- Rear end of a servo motor: carries the rear bearing, and houses the encoder and wiring.
- Datum: joint face with the housing, on the axis; z rearward, y up, angles seen from the rear.
- Housing: 88.6 square, corners cut back to 28.5 from the centre lines, bore 78, O-ring of 1.5 cord. Four M4 screws on a 93.5 circle, at 60° and every 90°, reach z = 7.5.
- Bearing 15 × 35 × 11 from z = -11, sliding, with a spring 1.7 high behind it; 313 N radial.
- Two winding sockets pass through at radius 25.7 to 33.8, 48° to 110°, up to z = 6.5.
- Encoder, 50 across, from z = 9.4; its flexure takes M3 screws at radius 32, 0° and 180°, z = 8.
- Connector hood on top, at y = 45.7: M3 at (x, z) = (0, 7.5) and (±30.3, 30.3); leads pass below it.
- Cover at z = 35.8: M3 at (±32.7, 32) and (±24.4, -40.2).
- One M4 earth screw. Dripping water. 10,000 a year.

So many seats on one piece call for a casting: A380, die cast, with a slide for the top pad and its window. Turning then makes the spigot and bearing seat, and milling the pad, cover face and threads.

A 3 mm web divides bearing from encoder. Its opening spans radii 24.6 to 34.6 and 44° to 114°, which clears both sockets. Five ribs tie the bearing hub to the spigot.

The bearing seat is 35.02, so that the outer ring can slide under its spring. The 77.97 spigot is 6 long and holds the O-ring.

The encoder room's side walls are about 3 thick at the cover and thicken toward the web, with 1° of draft on each side. Ribs join the free-standing bosses for flexure and earth to these walls.

All threads for hood and cover are blind, so no water gets in past a screw. The M4 body threads are 8.7 deep, for 7.5 of screw.

The model, in CadQuery:

```python
"""Rear shield."""

import math
import cadquery as cq

STOCK = 0.5  # machining stock on the castings
GATE_STOCK = 0.8  # stock on their parting faces, which takes the gate
CORE_DRAFT = 2.5  # inside, degrees
LONG_DRAFT = 1  # on the deep walls of shield and hood
LEAD_IN = 0.5
THREADS = {2.5: 0.45, 3: 0.5, 4: 0.7, 5: 0.8, 6: 1}  # pitch by diameter
MOUTH = 0.2  # countersink of a tapped hole
DRILL_POINT = 140
FLANGE = 89
TIE_CIRCLE = 93.5
TIE_ANGLE = 60
GROOVE_W = 2
GROOVE_DEPTH = 1.2
GROOVE_AT = 2
REAR_BEARING, REAR_BEARING_AT = (15, 35, 11, 21.4, 29, 6, 8), 72  # 6202
WAVE_H = 1.7
HOUSING, RELIEF, RELIEF_R, EDGE_R = 88.6, 28.5, 7.5, 2
JOINT = 83  # the joint face, z = 0 here; like REAR_BEARING_AT and HOOD_AT, it counts from the motor's mounting face
REAR_SPIGOT_D = 78
SPIGOT_PLAY = 0.03
SHIELD_L, PAD_HALF, PAD_TOP, LEDGE, LEDGE_FALL, NECK_R = 35.8, 36.8, 45.7, 28.4, 8.6, 3
WEB_AT, WEB_BACK, SHIELD_WALL, PAD_WALL, SPIGOT_L, SPIGOT_ID = 1.2, 4.2, 3, 5, 6, 72
REAR_HUB_D, REAR_HUB_L, REAR_HOLE_D, RIB_T, RIB_ANGLES = 42, 12, 27, 2.5, (30, 120, 180, 240, 300)
WINDOW_FRONT, WINDOW_WALL, WINDOW_R = 10, 4, 2  # the window's edges, from the hood's outline
WELL_THREAD_L, WELL_BOSS_H, FOOT_THREAD_L, FOOT_BOSS_H, FOOT_BOSS_FROM = 7.6, 10.2, 5.4, 7.7, 27.3  # the hood's threads are blind
TIE_THREAD_L, M3_THREAD_L, EARTH_THREAD_L, LEAD_D, LEAD_L = 8.7, 7.5, 8, 3.1, 9  # M4 threads have a cored lead
TIE_BOSS_D, TIE_BOSS_END, COVER_BOSS_D, LEDGE_CORE_D, LEDGE_CORE_L, LEDGE_CORE_AT = 7.4, 12.5, 6.4, 6, 13, (39.2, 21.3)
BOSS_H, BOSS_R, BOSS_D, BOSS_PAD_H, WING_THREAD_L, WELL_BOSS_W = 8, 32, 7.5, 1.5, 5.5, 6.5
EARTH_BOSS_H = 15
EARTH_BOSS_D = 8.5
EARTH_ANGLE = 28
PORTAL_RADII, PORTAL_ANGLES, PORTAL_R = (24.6, 34.6), (44, 114), 1.5  # the web's opening for the stator's sockets
COVER_SCREWS = [(x * side, y) for x, y in ((32.7, 32), (24.4, -40.2)) for side in (1, -1)]
HOOD_AT = 86.5
HOOD_HALF = 35.6
HOOD_L = 32
HOOD_CORNER = 15.5
WELL_SCREW = (0, 4)
FOOT_SCREWS = [(side * 30.3, 26.8) for side in (1, -1)]


def polar(radius, angle):
    return radius * math.cos(math.radians(angle)), radius * math.sin(math.radians(angle))


def lean(length, angle):
    return length * math.tan(math.radians(angle))


def outline(points):
    """A closed outline through (x, y) or (x, y, corner radius)."""
    shape = cq.Sketch().polygon([p[:2] for p in (*points, points[0])])
    for x, y, radius in (p for p in points if len(p) == 3 and p[2]):
        shape = shape.reset().vertices(cq.selectors.NearestToPointSelector((x, y, 0))).fillet(radius)
    return shape.reset()


def rounded_rectangle(width, height, radius):
    return cq.Sketch().rect(width, height).vertices().fillet(radius).reset()


def half_section(*points):
    """The section of a round piece through (radius, z)."""
    return cq.Workplane("XZ").placeSketch(outline(points))


def tube_section(bore, outside, start, end):
    return half_section((bore / 2, start), (outside / 2, start), (outside / 2, end), (bore / 2, end))


def at(places, tool):
    """Copies of a solid at (x, y, z)."""
    return cq.Workplane("XY").pushPoints(places).eachpoint(lambda loc: tool.moved(loc), True)


def drill_depth(thread, length):
    return length + 2 * THREADS[thread]


def tapped_hole(thread, length):
    """A blind thread from z = 0 down, with its countersink and its tap drill's point."""
    core, deep = (thread - THREADS[thread]) / 2, drill_depth(thread, length)
    return half_section(
        (0, 0), (thread / 2 + MOUTH, 0), (thread / 2, -MOUTH), (thread / 2, -length),
        (core, -length), (core, -deep), (0, -deep - lean(core, 90 - DRILL_POINT / 2)),
    ).revolve().val()


TIES = [polar(TIE_CIRCLE / 2, TIE_ANGLE + 90 * k) for k in range(4)]


def spigot_groove(diameter, start):
    return tube_section(diameter - 2 * GROOVE_DEPTH, diameter + 1, start, start + GROOVE_W).revolve()


def shield_outline(z, top=PAD_TOP):
    """The section at z: every wall has draft, and the ledges beside the pad fall toward the rear."""
    draft, ledge = lean(z, LONG_DRAFT), LEDGE - LEDGE_FALL * z / SHIELD_L
    half, relief, pad = HOUSING / 2 - draft, RELIEF - draft, PAD_HALF - draft
    side = [(relief, -half, EDGE_R), (relief, -relief, RELIEF_R), (half, -relief, EDGE_R), (half, ledge, NECK_R), (pad, ledge, NECK_R), (pad, top, 0)]
    return side + [(-x, y, r) for x, y, r in reversed(side)]


def well_outline(z):
    """The room for the encoder at z: the walls' inside, which thickens toward the web."""
    draft, top = lean(SHIELD_L, LONG_DRAFT) + lean(SHIELD_L - z, LONG_DRAFT), PAD_TOP - lean(SHIELD_L - z, LONG_DRAFT)
    half, relief, pad, ledge = [size - SHIELD_WALL - draft for size in (HOUSING / 2, RELIEF, PAD_HALF, LEDGE - LEDGE_FALL + 1)]
    side = [(relief, -half, 1.5), (relief, -relief, RELIEF_R + SHIELD_WALL), (half, -relief, 1.5), (half, ledge, 1.2), (pad, ledge, NECK_R + SHIELD_WALL), (pad, top - FOOT_BOSS_H, 1),
            (FOOT_BOSS_FROM, top - FOOT_BOSS_H, 1.5), (FOOT_BOSS_FROM - FOOT_BOSS_H + PAD_WALL, top - PAD_WALL, 1.5)]
    return side + [(-x, y, r) for x, y, r in reversed(side)]


def window_outline():
    """The opening under the hood, as (x, z)."""
    return [(x, HOOD_AT - JOINT + y, WINDOW_R) for x, y in hood_plan(WINDOW_WALL, WINDOW_FRONT)]


def pad_plane(height):
    """Looks down on the pad: x is the shield's x, y its z."""
    return cq.Workplane("XZ", origin=(0, height, 0))


FLEX_BOSSES, EARTH_BOSS = [polar(BOSS_R, a) for a in (0, 180)], polar(BOSS_R, EARTH_ANGLE)
HOOD_SCREWS = [(x, HOOD_AT - JOINT + y) for x, y in (WELL_SCREW, *FOOT_SCREWS)]


def encoder_well():
    end = SHIELD_L + STOCK
    well = (
        cq.Workplane("XY")
        .placeSketch(*[outline(well_outline(z)).moved(cq.Location((0, 0, z))) for z in (WEB_BACK, end)])
        .loft(ruled=True)
        .faces("<Z").edges().fillet(0.8)
    )
    rib_l = HOUSING / 2 - BOSS_R
    for angle, top in ((0, BOSS_H), (180, BOSS_H), (EARTH_ANGLE, EARTH_BOSS_H)):  # ribs tie the free bosses to the walls
        rib = (
            cq.Workplane("XY", origin=(BOSS_R + rib_l / 2, 0, WEB_BACK))
            .rect(rib_l, RIB_T + 0.5)
            .extrude(top - WEB_BACK - 2, taper=CORE_DRAFT)
        )
        well = well.cut(rib.rotate((0, 0, 0), (0, 0, 1), angle))
    sections = []
    for z, draft in ((WEB_BACK, 0.3), (HOOD_SCREWS[0][1] + WELL_BOSS_W / 2, 0)):  # boss for the well screw
        height = WELL_BOSS_H + draft
        section = rounded_rectangle(WELL_BOSS_W + 2 * draft, height, 1.5)
        sections.append(section.moved(cq.Location((0, PAD_TOP - height / 2, z))))
    well = well.cut(cq.Workplane("XY").placeSketch(*sections).loft(ruled=True))
    for places, size, top, draft in ((COVER_SCREWS, COVER_BOSS_D, end, LONG_DRAFT), (TIES, TIE_BOSS_D, TIE_BOSS_END, CORE_DRAFT), (FLEX_BOSSES, BOSS_D, BOSS_H, CORE_DRAFT),
                                     ([EARTH_BOSS], EARTH_BOSS_D, EARTH_BOSS_H, CORE_DRAFT)):
        boss = cq.Solid.makeCone(size / 2 + lean(top - WEB_BACK, draft), size / 2, top - WEB_BACK)
        well = well.cut(at([(x, y, WEB_BACK) for x, y in places], boss))
    return well


def shield_window():
    return pad_plane(PAD_TOP + STOCK).placeSketch(outline(window_outline())).extrude(FOOT_BOSS_H + 2, taper=CORE_DRAFT)


def portal_section():
    (inner, outer), (start, end) = PORTAL_RADII, PORTAL_ANGLES
    return (
        cq.Sketch()
        .circle(outer)
        .circle(inner, mode="s")
        .polygon([(0, 0), polar(FLANGE, start), polar(FLANGE, end), (0, 0)], mode="i")
        .vertices()
        .fillet(PORTAL_R)
        .reset()
    )


SPRING_SEAT = REAR_BEARING_AT + REAR_BEARING[2] + WAVE_H - JOINT


def rear_shield_casting():
    front, end = -GATE_STOCK, SHIELD_L + STOCK
    spigot, hub, bore = REAR_SPIGOT_D / 2 + STOCK, REAR_HUB_D / 2, REAR_BEARING[1] / 2 - STOCK
    dish = lean(SPIGOT_L + WEB_AT, CORE_DRAFT)
    casting = (
        cq.Workplane("XY")
        .placeSketch(*[outline(shield_outline(z, PAD_TOP + STOCK)).moved(cq.Location((0, 0, z))) for z in (front, end)])
        .loft(ruled=True)
        .cut(encoder_well())
        .cut(shield_window())
        .union(half_section((0, front), (spigot + 0.1, front), (spigot - 0.1, -SPIGOT_L), (0, -SPIGOT_L)).revolve())
        .union(half_section((0, -SPIGOT_L), (hub, -SPIGOT_L), (hub - lean(REAR_HUB_L - SPIGOT_L, CORE_DRAFT), -REAR_HUB_L, 0.8), (0, -REAR_HUB_L)).revolve())
        .cut(half_section((hub, -SPIGOT_L), (hub + dish, WEB_AT, 1), (SPIGOT_ID / 2 - dish, WEB_AT, 1), (SPIGOT_ID / 2, -SPIGOT_L)).revolve())
    )

    # ribs from hub to spigot
    rib = (
        cq.Workplane("XY", origin=((hub + SPIGOT_ID / 2) / 2, 0, WEB_AT))
        .rect(SPIGOT_ID / 2 - hub + 3, RIB_T)
        .extrude(-SPIGOT_L, taper=CORE_DRAFT)
    )
    for angle in RIB_ANGLES:
        casting = casting.union(rib.rotate((0, 0, 0), (0, 0, 1), angle))

    # pads under the flexure's threads
    pad_l = BOSS_D + 1.5
    pad = (
        cq.Workplane("XY", origin=(BOSS_R - BOSS_D / 2 + pad_l / 2, 0, WEB_AT))
        .placeSketch(rounded_rectangle(pad_l, BOSS_D, 1.5))
        .extrude(-BOSS_PAD_H, taper=2 * CORE_DRAFT)
    )
    for angle in (0, 180):
        casting = casting.union(pad.rotate((0, 0, 0), (0, 0, 1), angle))

    casting = casting.cut(
        half_section((0, -REAR_HUB_L), (bore + 0.2, -REAR_HUB_L), (bore - 0.3, SPRING_SEAT - STOCK, 0.6), (REAR_HOLE_D / 2 - STOCK, SPRING_SEAT - STOCK),
                     (REAR_HOLE_D / 2 - STOCK - 0.25, WEB_BACK), (0, WEB_BACK)).revolve()
    )

    # what the die cores from the joint face: leads for the body screws' threads, and the ledge that has no screw
    for places, size, length in ((TIES, LEAD_D, LEAD_L), ([LEDGE_CORE_AT], LEDGE_CORE_D, LEDGE_CORE_L)):
        casting = casting.cut(at([(x, y, -GATE_STOCK) for x, y in places], cq.Solid.makeCone(size / 2, 0.4 * size, length)))

    earth_lead = cq.Solid.makeCone(0.4 * LEAD_D, LEAD_D / 2, LEAD_L)
    portal = cq.Workplane("XY", origin=(0, 0, WEB_BACK)).placeSketch(portal_section()).extrude(WEB_AT - WEB_BACK, taper=CORE_DRAFT)
    return casting.cut(at([(*EARTH_BOSS, EARTH_BOSS_H - LEAD_L)], earth_lead)).cut(portal)


REAR_SPIGOT = REAR_SPIGOT_D - SPIGOT_PLAY
SHIELD_FACE = [(REAR_SPIGOT / 2 - LEAD_IN, -SPIGOT_L), (REAR_SPIGOT / 2, 2 * LEAD_IN - SPIGOT_L), (REAR_SPIGOT / 2, 0), (FLANGE, 0)]
REAR_SEAT_D = REAR_BEARING[1] + 0.02  # the outer ring slides
SHIELD_BORE = [(REAR_SEAT_D / 2 + LEAD_IN, -REAR_HUB_L), (REAR_SEAT_D / 2, LEAD_IN - REAR_HUB_L), (REAR_SEAT_D / 2, SPRING_SEAT), (REAR_HOLE_D / 2, SPRING_SEAT), (REAR_HOLE_D / 2, WEB_BACK)]


def hood_plan(inset=0, front=0):
    corner = HOOD_CORNER - inset * (2 - math.sqrt(2))
    half, back = HOOD_HALF - inset, HOOD_L - inset
    return [(-half, front), (half, front), (half, back - corner), (half - corner, back), (corner - half, back), (-half, back - corner)]


# cover face and hood pad
machined = cq.Workplane("XY").box(2 * FLANGE, 2 * FLANGE, 2 * FLANGE).translate((0, PAD_TOP - FLANGE, SHIELD_L - FLANGE))

shield = (
    rear_shield_casting()
    .intersect(machined)
    .cut(half_section(*SHIELD_FACE, (FLANGE, -SPIGOT_L)).revolve())
    .cut(spigot_groove(REAR_SPIGOT_D, -GROOVE_AT - GROOVE_W))
    .cut(half_section((0, -REAR_HUB_L), *SHIELD_BORE, (0, WEB_BACK)).revolve())
    .cut(at([(x, y, 0) for x, y in TIES], tapped_hole(4, TIE_THREAD_L).rotate(cq.Vector(0, 0, 0), cq.Vector(1, 0, 0), 180)))
)
for places, top, length in ((COVER_SCREWS, SHIELD_L, M3_THREAD_L), (FLEX_BOSSES, BOSS_H, WING_THREAD_L)):
    shield = shield.cut(at([(x, y, top) for x, y in places], tapped_hole(3, length)))
for places, length in ((HOOD_SCREWS[:1], WELL_THREAD_L), (HOOD_SCREWS[1:], FOOT_THREAD_L)):
    hole = tapped_hole(3, length).rotate(cq.Vector(0, 0, 0), cq.Vector(1, 0, 0), -90)
    shield = shield.cut(at([(x, PAD_TOP, z) for x, z in places], hole))
shield = shield.cut(at([(*EARTH_BOSS, EARTH_BOSS_H)], tapped_hole(4, EARTH_THREAD_L)))

result = shield
```
